Inside a sealed instrument case, eight AA cells sit above a circuit board with a radio on it, and this part carries them and keeps leaking cells away from the board. Seen from above, from the centre of the case, the room is a drum of 76.5 mm radius with a nose 63 mm wide that reaches 128.5 mm forward. The nose's corners have a radius of 20 mm, and the hollows where it meets the drum 15 mm. Four M3 posts stand at 45 mm each way. The cell holder, 127 × 58 mm and 0.23 kg with its cells, has M3 screws 38.75 mm fore and aft. Two leads go down through a bought grommet for a 10 mm hole in 3 mm sheet, and must pass clear of the board, which ends at 62 mm. A sponge channel with a 2 mm back, also for 3 mm sheet, seals the edge when squeezed 30%. Yearly need: 150.

Metal would screen the radio underneath, so the tray is plastic. Grommet and edge seal both want 3 mm sheet, and ASA of that thickness is quickly cut out on a router, with no tool for 150 pieces. A laser won't do: it melts the edge, and hot ASA gives off hydrogen cyanide.

The outline follows the room's wall, nose included, at a gap of 1.4 mm. That squeezes the seal's 2 mm back by 30% all the way round. The nose's corners are well rounded, so the channel can bend round them without lifting.

Six holes of 3.6 mm take the M3 screws: four for the posts, two for the holder. The 10 mm grommet hole lies in the nose, 98 mm forward. There it is clear of the holder's end at 63.5 mm, and the leads drop past the board instead of onto it.

The part in CadQuery (millimetres):

```python
"""Cell tray."""

import cadquery as cq

M3_HOLE = 3.6
CASE_R = 83
CASE_WALL = 6.5
CASE_BLEND = 8.5
NOSE_X = 135
NOSE_HALF = 38
ROOM_R = 20
POST = 45
POSTS = [(a * POST, b * POST) for a in (-1, 1) for b in (-1, 1)]
TRAY_T = 3
TRAY_GAP = 1.4
GROMMET_X = 98
GROMMET_HOLE = 10
CELL_PITCH = 15.5
CELLS_X = [(k - 3.5) * CELL_PITCH for k in range(8)]
HOLDER_SCREWS = [(CELLS_X[1], 0), (CELLS_X[6], 0)]

# The tray follows the case's outline, inset by the wall and the gap
INSET = CASE_WALL + TRAY_GAP

nose = (
    cq.Workplane("XY")
    .box(NOSE_X - INSET, 2 * (NOSE_HALF - INSET), TRAY_T, centered=(False, True, False))
    .edges("|Z and >X")
    .fillet(ROOM_R - TRAY_GAP)
)

# The drum with its nose, the hollows between them blended
tray = (
    cq.Workplane("XY")
    .circle(CASE_R - INSET)
    .extrude(TRAY_T)
    .union(nose)
    .edges("|Z")
    .edges("<X")
    .fillet(CASE_BLEND + INSET)
)

tray = (
    tray.faces(">Z")
    .workplane(origin=(0, 0, TRAY_T))
    .pushPoints(POSTS + HOLDER_SCREWS)
    .hole(M3_HOLE)
    .faces(">Z")
    .workplane(origin=(0, 0, TRAY_T))
    .pushPoints([(GROMMET_X, 0)])
    .hole(GROMMET_HOLE)
)

result = tray
```
